- Joins the two side members of a drone frame, 284 mm apart, and carries the frame's twist: about 490 N·m at full yaw (estimate).
- Datum: its centre; x across the aircraft, y aft, z up, as fitted at the front. The rear one is the same piece turned half a turn about x.
- Each end takes four M6 bolts at (y, z) = (29.4, 21.0), (24.3, -26.7), (-24.3, 26.7), (-29.4, -21.0).
- Leads up to 6 mm and an 8 mm hose leave through 34 mm openings at both ends. They enter from the front at x = 0 and ±66, and from one adjoining face at x = 0.
- M4 screws hold decks on the front at x = ±32 and ±104, z = 26 and -22; on top at x = ±52 and ±114, y = -25; a battery socket below at x = ±36, y = 25 and -29.
- Wet, outdoor use. 800 a year.

A closed box resists twist far better than an open channel, and leads can run inside it. I extrude it in 6061, 72 x 66 mm outside, then saw, mill, ream and tap it.

The bolt pattern repeats after half a turn, so the same piece, turned over, serves front and rear. Solid corner blocks surround the end bolts, tapped 16 mm deep, and also take every M4 screw.

Bolts alone would let the end joint slip at full yaw. They sit 36.1 mm from the centre in clearance holes, so each would have to hold 490,000 / (4 x 36.1) = 3,390 N by friction. An M6 of class 12.9 clamps with about 16 kN and, at a friction of 0.15, holds 2,400 N. So each end has two holes, reamed 10 mm deep, for 5 x 16 mm hardened dowels at (y, z) = (30, 28.5) and (-30, -28.5), pressed 8 mm into this part and standing 8 mm into the side member. Even alone they carry the twist, at 5.9 kN each, which presses on the holes with 5,900 / (5 x 8) = 148 MPa.

I ask the side members' designer for the matching holes at each joint, right through the plate: one reamed to 5 mm, the other a slot 5 mm wide and 6 mm long on the line between the two, so that both dowels enter.

The plain walls are 2 mm. Shear there is 490,000 / (2 x 69 x 63 x 2) = 28 MPa. The two walls with windows are 4 mm, because stress gathers round them. The windows are 44 x 28 mm with 8 mm corners: three in the front wall and one hatch in the top.

A 5 mm hole through the bottom wall at x = 0, y = 0 drains the front member. Its floor lies 14 mm below the end openings and 17 mm below the windows, and would otherwise hold about 0.19 L of water. Stress at the hole's edge reaches about 4 x 28 = 112 MPa, well under the 276 MPa at which 6061-T6 yields. On the rear one the battery socket covers that hole, and the hatch, which faces down there, lets the water out.

CAD program (FreeCAD, mm):

```python
"""Cross member."""

import math
import FreeCAD as App
import Part
from FreeCAD import Vector

UP = Vector(0, 0, 1)
DOWN = Vector(0, 0, -1)
AFT = Vector(0, 1, 0)
SIDES = (1, -1)
PITCH = {3: 0.5, 4: 0.7, 5: 0.8, 6: 1, 8: 1.25, 9.73: 0.907, 10: 1, 12: 1}  # 9.73 is G1/8; M10 and M12 are fine threads
LEAD_IN = 0.5
DRILL_POINT = 140


class Bore:
    def __init__(self, at, along, d, depth, kind="drill", through=True):
        self.at, self.along, self.d, self.depth = at, along, d, depth
        self.kind, self.through = kind, through


def sin(degrees):
    return math.sin(math.radians(degrees))


def cos(degrees):
    return math.cos(math.radians(degrees))


def tan(degrees):
    return math.tan(math.radians(degrees))


def turned(point, degrees):
    """A corner turned about zero."""
    x, y, *radius = point
    return (x * cos(degrees) - y * sin(degrees), x * sin(degrees) + y * cos(degrees), *radius)


def oblong(x0, x1, y0, y1, radius):
    return [(x0, y0, radius), (x1, y0, radius), (x1, y1, radius), (x0, y1, radius)]


def outline(corners):
    """A face through corners (x, y, radius); the third number rounds that corner."""
    points = [Vector(x, y, 0) for x, y, _ in corners]
    bends = []
    for k, point in enumerate(points):
        back = (points[k - 1] - point).normalize()
        on = (points[(k + 1) % len(points)] - point).normalize()
        radius, half = corners[k][2], math.degrees(back.getAngle(on)) / 2
        crown = point + (back + on).normalize() * (radius / sin(half) - radius)
        bends.append((point + back * (radius / tan(half)), crown, point + on * (radius / tan(half))))
    edges = []
    for (start, crown, end), (following, _, _) in zip(bends, bends[1:] + bends[:1]):
        edges.append(Part.Arc(start, crown, end).toShape())
        edges.append(Part.LineSegment(end, following).toShape())
    return Part.Face(Part.Wire(edges))


def pad(corners, start, end, plane):
    """Extrudes an outline between two levels of a plane."""
    face = outline(corners).translated(Vector(0, 0, start))
    return face.extrude(Vector(0, 0, end - start)).transformed(plane.toMatrix())


def spin(profile, at):
    """Revolves a profile (radius, z) about the z axis of at."""
    points = [Vector(r, 0, z) for r, z in profile]
    face = Part.Face(Part.makePolygon(points + points[:1]))
    return face.revolve(Vector(0, 0, 0), UP, 360).transformed(at.toMatrix())


def drilled_depth(hole):
    """A blind thread has its tap drill three pitches deeper."""
    return hole.depth + (3 * PITCH[hole.d] if hole.kind == "tap" and not hole.through else 0)


def drill(body, holes):
    tools = []
    for hole in holes:
        r, depth = hole.d / 2, hole.depth + 0.2 * hole.through
        profile = [(0, -0.2), (r, -0.2), (r, depth)]
        if hole.kind == "ream":
            profile[1:2] = [(r + LEAD_IN, -0.2), (r + LEAD_IN, 0), (r, LEAD_IN)]
        if hole.kind == "tap" and not hole.through:
            r, depth = r - PITCH[hole.d] / 2, drilled_depth(hole)
            profile += [(r, hole.depth), (r, depth)]
        point = 0 if hole.through else r / tan(DRILL_POINT / 2)
        at = App.Placement(hole.at, App.Rotation(UP, hole.along))
        tools.append(spin(profile + [(0, depth + point)], at))
    return body.cut(tools)


HINGE_TILT = 6  # all hinge pins lean aft, which levels the four motors
SIDE_X = 142
BOLT_Y = 27
BOLT_Z = 24
FORK_BOLTS = [turned((a * BOLT_Y, b * BOLT_Z), -HINGE_TILT) for a in SIDES for b in SIDES]
CROSS_W, CROSS_H = 36, 33
CROSS_THIN, CROSS_THICK = 2, 4  # the cross members bear all of the frame's twist, so the two walls with windows are thicker
CROSS_PLANE = App.Placement(Vector(0, 0, 0), App.Rotation(Vector(1, 1, 1), 120))  # x along y, y along z
CROSS_SECTION = oblong(-CROSS_W, CROSS_W, -CROSS_H, CROSS_H, 2)
CROSS_VOID = [turned(c, a) for a, wall, next_wall in ((0, CROSS_THIN, CROSS_THICK), (180, CROSS_THICK, CROSS_THIN)) for c in [
    (19.5, wall - CROSS_H, 1.5), (19.5, -21.5, 4), (CROSS_W - wall, -21.5, 1.5), (CROSS_W - wall, 16, 1.5), (24.5, 16, 4), (24.5, CROSS_H - next_wall, 1.5)]]
CROSS_WINDOW, WINDOW_X = oblong(-22, 22, -14, 14, 8), 66  # three in the outer wall and a hatch, each with an edge trim where leads pass
CROSS_WINDOWS = [App.Placement(Vector(k * WINDOW_X, -CROSS_W, 0), App.Rotation(Vector(1, 0, 0), 90)) for k in (-1, 0, 1)]
CROSS_HATCH = App.Placement(Vector(0, 0, CROSS_H), App.Rotation())
DECK_SCREWS, BRACKET_SCREWS = ([(s * x, z) for s in SIDES for z in (26, -22)] for x in (104, 32))
BULKHEAD_SCREWS = [(s * x, -25) for s in SIDES for x in (52, 114)]
SOCKET_SCREWS = [(s * 36, y) for s in SIDES for y in (25, -29)]
CROSS_DOWELS = [(s * 30, s * 28.5) for s in SIDES]  # 5 x 16 dowels, half in the side member, take the twist off the bolts
CROSS_END_HOLES = (
    [Bore(Vector(s * SIDE_X, a, b), Vector(-s, 0, 0), 6, 16, "tap", False) for s in SIDES for a, b in FORK_BOLTS]
    + [Bore(Vector(s * SIDE_X, a, b), Vector(-s, 0, 0), 5, 10, "ream", False) for s in SIDES for a, b in CROSS_DOWELS])
CROSS_DRAIN = Bore(Vector(0, 0, -CROSS_H), UP, 5, CROSS_THIN)  # for the front member; the rear one drains through its hatch
CROSS_HOLES = (
    [Bore(Vector(x, -CROSS_W, z), AFT, 4, 8, "tap", False) for x, z in DECK_SCREWS + BRACKET_SCREWS]
    + [Bore(Vector(x, y, CROSS_H), DOWN, 4, 8, "tap", False) for x, y in BULKHEAD_SCREWS]
    + [Bore(Vector(x, y, -CROSS_H), UP, 4, 8, "tap", False) for x, y in SOCKET_SCREWS])

member = pad(CROSS_SECTION, -SIDE_X, SIDE_X, CROSS_PLANE)
member = member.cut(pad(CROSS_VOID, -SIDE_X, SIDE_X, CROSS_PLANE))
for wall in CROSS_WINDOWS + [CROSS_HATCH]:
    member = member.cut(pad(CROSS_WINDOW, -CROSS_THICK - 2, 0, wall))
member = drill(member, CROSS_END_HOLES + CROSS_HOLES + [CROSS_DRAIN])

result = member.removeSplitter()
Part.show(result)
```
